The front axle of a model rock crawler rolls ±23° about a lengthwise axis. This piece holds the rear pivot screw on the axle's floor. All sizes are from the roll axis, seen from the front with the car's left as +x.

- Floor: stainless sheet, top face 11.5 mm below the axis. At its rear edge it runs from x = -7 to +14.
- Screw: 6 mm shoulder, 12 mm long, with an M5 end that reaches 9.5 mm past the shoulder; its first 2.4 mm is an undercut.
- Above: a 12 mm drive cup, fixed to the same axle, has its underside 6 mm over the axis.
- Beside: a battery stick of 24 mm diameter, fixed to the chassis, is centred at x = -23, 3.5 mm up. The piece swings past it.

Load is up to 90 N across the screw, 6 mm from the piece's face. Damp, gritty use. We build one.

The screw's thread decides the thickness. Of the M5 end, 2.4 mm is undercut, so a plate of 7.94 mm leaves 5.5 mm of full thread, a little over one diameter. I cut it by laser from stainless 304, which welds to the floor. The hole is drilled and tapped after welding, so heat can't pull the thread off the axis.

The top is an arc of 5 mm radius round the axis, which passes 1 mm under the drive cup. From there the sides widen to the foot for a longer weld.

The foot is lopsided. It reaches 11 mm to the left but only 7 mm to the right, where the floor ends too. With 11 mm on both sides, the right corner would pass the battery with less than 1 mm at full swing; cut back, it keeps about 4 mm.

The model, in FreeCAD:

```python
"""Tail plate."""

from math import cos, radians, sin
import FreeCAD as App
import Part
from FreeCAD import Vector

SWING_Z = 85  # lengthwise axis of the front axle
SHEET = 1.52
BLOCK = 7.94
FLOOR_Z = 72
FLOOR_TOP = FLOOR_Z + SHEET
TONGUE = (-7, 14)  # the floor runs on to the tail plate, and tapers to lie between these x there
PIVOT_THREAD = 5
PIVOT_PLATE_HALF, PIVOT_PLATE_R = 11, 5


def polar(radius, angle):
    return Vector(radius * cos(radians(angle)), radius * sin(radians(angle)), 0)


def pivot_plate(right, t):
    """Stands on the front tub's floor; its origin is on the swing axis, and the hole is tapped M5."""
    foot = FLOOR_TOP - SWING_Z
    start, end = polar(PIVOT_PLATE_R, 160), polar(PIVOT_PLATE_R, 20)
    lines = Part.makePolygon([start, Vector(right, foot, 0), Vector(PIVOT_PLATE_HALF, foot, 0), end])
    arc = Part.Arc(end, Vector(0, PIVOT_PLATE_R, 0), start).toShape()
    plate = Part.Face(Part.Wire(lines.Edges + [arc])).extrude(Vector(0, 0, t))
    return plate.cut(Part.makeCylinder(PIVOT_THREAD / 2, t + 2, Vector(0, 0, -1)))


result = pivot_plate(TONGUE[0], BLOCK)
Part.show(result)
```
